A camera of 41 x 59 mm (x, y), 28 mm high and 72 g, hangs lenses down in a drone's gimbal, and this part holds it up in its holder and takes the knocks that would reach the lenses. From the centre of the lens face, z up, 10 mm barrels stand 2 mm out at (±7.5, -0.5), (±7.5, -15.5) and (0, 16); the holder offers 2.1 mm pilot holes at (±25, 0) in faces at z = 2.6, its round cheek at the +y end (y = 29.8 to 35) comes down to z = 10 at x = 0, and a plug on the +x side covers y = -21.5 to -12.5 from z = 3 up. Landings reach 3 g, the gimbal motors want little weight, and the yearly need is 200.

Holding the camera takes only 0.072 x 9.81 x 3 = 2.1 N, so weight and a clear view shape this piece. I print it in PA12, which is light and tough and needs no mould for 200 a year.

- The pocket is 41.6 x 59.6 mm, 0.3 mm of play all round, with 2.4 mm walls. They end at z = 2, so the plug clears them by 1 mm.
- A ledge under the camera's edge leaves a 33.6 x 51.6 mm opening, 4.3 mm outside the nearest barrel.
- The frame reaches 7 mm below the lens face, 5 mm past the barrels, and tapers inward. It meets the ground or a hand first.
- Lugs 3 mm thick take the screws. Their tops lie 0.6 mm below the holder's faces, so tightening clamps the camera and not the lugs.
- A tab 9 mm wide rises at each end to steady the camera. Both end at z = 9, which leaves 1 mm under the holder's cheek at +y. At z = 10 that tab would touch the cheek, and a tab printed slightly tall or a camera slightly short would stop the guard before it clamps the camera. The 1 mm is also more than the 0.6 mm at the lugs, so the tab doesn't meet the cheek first.

The model, in FreeCAD:

```python
"""Camera guard. A frame round the lenses; two screws draw it and the camera up into the holder.

The origin lies on the camera's pitch axis, 22 mm above the centre of the lens face."""

import FreeCAD as App
import Part
from FreeCAD import Vector

M25_CLEAR = 2.8
CAMERA, CAMERA_TOP, CAMERA_PLAY = (41, 59, 28), 6, 0.3  # its top lies so far above the pitch axis
HOLDER_WALL = 2.4
HOLDER_LUG = 25
GUARD_H = 9
GUARD_RIM = 3
POCKET = (CAMERA[0] + 2 * CAMERA_PLAY, CAMERA[1] + 2 * CAMERA_PLAY)
CAMERA_BOTTOM = CAMERA_TOP - CAMERA[2]
LUGS = [(s * HOLDER_LUG, 0) for s in (-1, 1)]
LUG_Z = CAMERA_BOTTOM + 2


def rounded_rectangle(length, width, radius, centre):
    """Wire of a rectangle with round corners, parallel to XY."""
    dx, dy = length / 2 - radius, width / 2 - radius
    corners = [(dx, dy), (-dx, dy), (-dx, -dy), (dx, -dy)]
    starts = [(radius, 0), (0, radius), (-radius, 0), (0, -radius)]
    edges = []
    for i, (x, y) in enumerate(corners):
        middle = centre + Vector(x, y, 0)
        edges.append(Part.makeCircle(radius, middle, Vector(0, 0, 1), 90 * i, 90 * (i + 1)))
        j = (i + 1) % 4
        end = middle + Vector(*starts[j], 0)
        following = centre + Vector(*corners[j], 0) + Vector(*starts[j], 0)
        edges.append(Part.makeLine(end, following))
    return Part.Wire(edges)


def rounded_block(length, width, radius, centre, height):
    """Upright block on a rounded rectangle; a negative height goes down."""
    return Part.Face(rounded_rectangle(length, width, radius, centre)).extrude(Vector(0, 0, height))


w, low = HOLDER_WALL, LUG_Z - GUARD_H
sections = [
    rounded_rectangle(POCKET[0] + 2 * grow, POCKET[1] + 2 * grow, 5, Vector(0, 0, z))
    for z, grow in ((low, -2), (CAMERA_BOTTOM - 2, w), (LUG_Z, w))
]
guard = Part.makeLoft(sections, True, True)

lugs = [rounded_block(8, 8, 2.5, Vector(x, y, LUG_Z), -3) for x, y in LUGS]

# tabs up the camera's ends, 1 mm short of the holder's cheek
r = 9 / 2
end = POCKET[1] / 2 + w
bottom, top = LUG_Z + 1.5 - (11 - 9) / 2, LUG_Z + 1.5 + (11 - 9) / 2
slot = Part.Wire([
    Part.Arc(Vector(r, -end, top), Vector(0, -end, top + r), Vector(-r, -end, top)).toShape(),
    Part.makeLine(Vector(-r, -end, top), Vector(-r, -end, bottom)),
    Part.Arc(Vector(-r, -end, bottom), Vector(0, -end, bottom - r), Vector(r, -end, bottom)).toShape(),
    Part.makeLine(Vector(r, -end, bottom), Vector(r, -end, top)),
])
tabs = Part.Face(slot).extrude(Vector(0, 2 * end, 0))
guard = guard.multiFuse(lugs + [tabs]).removeSplitter()

floor = Vector(0, 0, CAMERA_BOTTOM)
guard = guard.cut(rounded_block(*POCKET, 3, floor, CAMERA[2]))
guard = guard.cut(rounded_block(
    POCKET[0] - 2 * GUARD_RIM - 2, POCKET[1] - 2 * GUARD_RIM - 2, 3, floor, -GUARD_H))
for x, y in LUGS:
    seat = Vector(x, y, LUG_Z - 3)
    guard = guard.cut(Part.makeCylinder(M25_CLEAR / 2, 3, seat))
    guard = guard.cut(Part.makeCylinder(2.7, GUARD_H, seat, Vector(0, 0, -1)))

result = guard.removeSplitter()
Part.show(result)
```
